The rear rail of a changing tray that stands on a dresser. 20,000 a year.

- The tray is 860 x 450 outside. This rail runs the full 860 and meets an end rail of the same section at each corner, at 45 degrees.
- Heights are from the rail's underside, which is 1 mm above the dresser top.
- The tray's floor is a 6 mm board, underside 6 up, reaching 7.3 mm into the inner face. It brings about 165 N when the tray carries 45 kg.
- A pad 787 x 406 must lie inside, with a rim at least 65 above the floor board.
- Two 3 mm steel plates lie on the outer face, each with two 4.2 x 16 screws 25 up, 200 and 240 either side of the middle. Each takes 100 N when an adult pushes the tray.
- Wet wipes and spills; bare arms rest on it.

The floor's surface is 12 up, so a rail 89 high gives a 77 mm rim. At 18 thick, the rails leave 414 inside the 450, and the pad lies flat. It also leaves 4 mm of wood behind the plates' 14 mm pilots.

Pine is moulded to this section with the groove already in it, then mitred, bored, stained and varnished, with the glue faces masked. The groove is 6.2 wide and 8 deep, so the floor can be bedded in waterproof glue.

A glued mitre alone is weak, being mostly end grain, so each corner has two 6 x 20 dowels square to the mitre. Their holes start 13.5 mm from the outer face, towards the inside of the corner. That leaves 4 mm of wood outside; from the middle of the mitre, the 10.5 mm holes would break through.

The long edges and outer corners are rounded 1.5 for bare arms.

The model, in FreeCAD:

```python
"""Tray rear rail."""

import math

import FreeCAD as App
import Part
from FreeCAD import Vector

WIDTH, PANEL, BOTTOM_T, OPEN_H = 860, 18, 16, 678
EASE = 1.5
GRID = 32
BASE_T = 21
LEG_H = 150
FOOT_PAD_T = 2
TRAY_H, TRAY_T, FELT_T = 89, 18, 1
TRAY_GROOVE_Z, TRAY_GROOVE_W, TRAY_GROOVE_D = 6, 6.2, 8  # the floor is bedded all round in waterproof glue
MITRE_Y, MITRE_ZS = 13.5, (32, 68)
BRACKET_T = 3
BRACKET_X, BRACKET_PITCH, BRACKET_SPAN = 220, 40, 2 * GRID
SMALL_DOWEL_D = 6
MITRE_DOWEL_L = 20
SMALL_SCREW_L = 16
PILOT = {3.5: 2.5, 4: 2.8, 4.2: 3, 5: 3.5, 8: 6}  # by the screw's diameter
BASE_Z = FOOT_PAD_T + LEG_H
BOTTOM_Z = BASE_Z + BASE_T
SIDE_Z = BOTTOM_Z + BOTTOM_T
TOP_Z = SIDE_Z + OPEN_H
TRAY_Z = TOP_Z + PANEL + FELT_T
BRACKET_Z = TOP_Z + 12
BRACKET_XS = [x + dx * BRACKET_PITCH / 2 for x in (-BRACKET_X, BRACKET_X) for dx in (-1, 1)]
HANDS = (-1, 1)

length = WIDTH
pilots = BRACKET_XS

rail = Part.makeBox(length, TRAY_T, TRAY_H, Vector(-length / 2, 0, 0))
long_edges = [e for e in rail.Edges if abs(e.tangentAt(e.FirstParameter).x) > 0.99]
rail = rail.makeFillet(EASE, long_edges)
groove = Part.makeBox(
    length, TRAY_GROOVE_D, TRAY_GROOVE_W, Vector(-length / 2, TRAY_T - TRAY_GROOVE_D, TRAY_GROOVE_Z)
)
rail = rail.cut(groove)

# mitres, with the outer corner eased
tip = EASE * (1 - math.sqrt(0.5))
flat_x = length / 2 - EASE
mid_x = flat_x + EASE * math.sin(math.pi / 8)
mid_y = EASE * (1 - math.cos(math.pi / 8))
tip_x = length / 2 - tip
back_x = length / 2 - TRAY_T
outline = Part.Wire([
    Part.makeLine(Vector(-flat_x, 0, 0), Vector(flat_x, 0, 0)),
    Part.Arc(Vector(flat_x, 0, 0), Vector(mid_x, mid_y, 0), Vector(tip_x, tip, 0)).toShape(),
    Part.makeLine(Vector(tip_x, tip, 0), Vector(back_x, TRAY_T, 0)),
    Part.makeLine(Vector(back_x, TRAY_T, 0), Vector(-back_x, TRAY_T, 0)),
    Part.makeLine(Vector(-back_x, TRAY_T, 0), Vector(-tip_x, tip, 0)),
    Part.Arc(Vector(-tip_x, tip, 0), Vector(-mid_x, mid_y, 0), Vector(-flat_x, 0, 0)).toShape(),
])
mitres = Part.Face(outline).extrude(Vector(0, 0, TRAY_H))
rail = rail.common(mitres)

dowels = [
    Part.makeCylinder(
        SMALL_DOWEL_D / 2,
        MITRE_DOWEL_L / 2 + 0.5,
        Vector(h * (length / 2 - MITRE_Y), MITRE_Y, z),
        Vector(-h, -1, 0),
    )
    for h in HANDS
    for z in MITRE_ZS
]
rail = rail.cut(dowels)

screws = [
    Part.makeCylinder(
        PILOT[4.2] / 2,
        SMALL_SCREW_L - BRACKET_T + 1,
        Vector(x, 0, BRACKET_Z + BRACKET_SPAN / 2 - TRAY_Z),
        Vector(0, 1, 0),
    )
    for x in pilots
]
rail = rail.cut(screws)

result = rail.removeSplitter()
Part.show(result)
```
